A forklift's sprung caster arm has two hanging tubes, 80 mm outside and 72 inside, with a coil spring standing in each. The tube's lower end needs a floor for the spring to stand on. The spring is wound from 8 mm wire, 66 mm outside, and presses with up to 1.5 kN when the caster is pushed fully up. The tubes hang 108 mm above a warehouse floor and are open at the top, so dust and water fall in. Each truck has two, which makes 200 a year.

This is a disc of 8 mm S235, laser-cut, 76 mm in diameter with a 25 mm hole. It lies against the tube's end. Its edge falls in the middle of the 4 mm wall, so 2 mm of the disc lies under steel and 2 mm of the tube's end stays free as a ledge for the weld. Disc and tube centre by eye on that even ledge. The spring pushes the disc away from the tube, so the weld carries the whole load and runs all round: with 2 mm legs its throat is 1.4 mm, and 1,500 N / (π × 76 mm × 1.4 mm) is about 4.5 MPa.

The hole lets dirt and water out. It is well inside the spring's 50 mm bore, so the wire stands on solid metal all round.

Strength does not set the thickness. The spring's 1.5 kN acts on a 58 mm circle, 9 mm inside the disc's welded edge. The small weld does not clamp the disc, which bends as a ring, most of all at the hole: 6 × 1,500 N × 9 mm / (2π × (8 mm)² × 12.5 mm × ln(38/12.5)) is about 14 MPa, and S235 yields at 235 MPa. The 8 mm plate stays flat when it is welded, and the spring stands square.

CAD program (CadQuery, mm):

```python
"""Pot floor."""

import cadquery as cq

POT = (80, 4)
POT_FLOOR_T = 8


def ring(bore, outside, width):
    return cq.Workplane("XY").circle(outside / 2).circle(bore / 2).extrude(width)


def make_pot_floor():
    """Its hole lets dirt and water out."""
    return ring(25, POT[0] - POT[1], POT_FLOOR_T)


result = make_pot_floor()
```
